A fitter has to be able to read the motor's data for as long as the pump is in use: type, 250 W, 200 V three-phase, 50 Hz, flow and head. The label goes on the right side of the motor's frame, seen from the pump end, above the level of the axis, and is read from the side and slightly above.

The frame is a painted steel cylinder, 127 mm in diameter. Measured from its front edge, the free surface runs from 0 to 147 mm along the motor. Nothing stands on that side above the axis.

The frame is warm in use, the air carries acid fumes, and splashes of dilute acid happen. There is no mechanical load apart from wiping. We need 6,000 a year.

Paper would not last among acid splashes and wiping, so the label is polyester film with an adhesive back, die-cut to size. At 0.2 mm thick it bends easily to the frame's radius of 63.5 mm.

It is 90 mm long and covers 36° of the frame, which is 63.5 × 0.628 = 40 mm round the curve. Seen square to its middle, the top and bottom edges turn away by only 18°. Letters there look 5% lower (cos 18° = 0.95) and stay readable. A much taller label would hide its outer lines round the curve, so the room for text lies along the motor instead. The 90 mm fits the 147 mm frame with 57 mm to spare.

CAD program (build123d, mm):

```python
"""Rating label, curved as it sits on the frame.

z is the motor's axis and runs away from the pump. z = 0 is the label's front end, 33 mm behind the frame's front edge.
The edge on the x axis is the upper one; on the motor, the other lies level with the axis.
"""

from build123d import *

FRAME_R = 63.5
LABEL_T = 0.2
RATING_LABEL = (90, 36)


def outline(*corners):
    """A face through corners (x, y), or (x, y, fillet radius)."""
    with BuildSketch() as sketch:
        with BuildLine():
            Polyline([c[:2] for c in corners], close=True)
        make_face()
        for x, y, radius in (c for c in corners if len(c) == 3):
            fillet(sketch.vertices().sort_by_distance((x, y, 0))[0], radius)
    return sketch.sketch


def make_label(r, length, arc):
    with BuildPart() as label:
        revolve(Plane.XZ * outline((r, 0), (r + LABEL_T, 0), (r + LABEL_T, length), (r, length)), Axis.Z, arc)
    return label.part


result = make_label(FRAME_R, *RATING_LABEL)
```
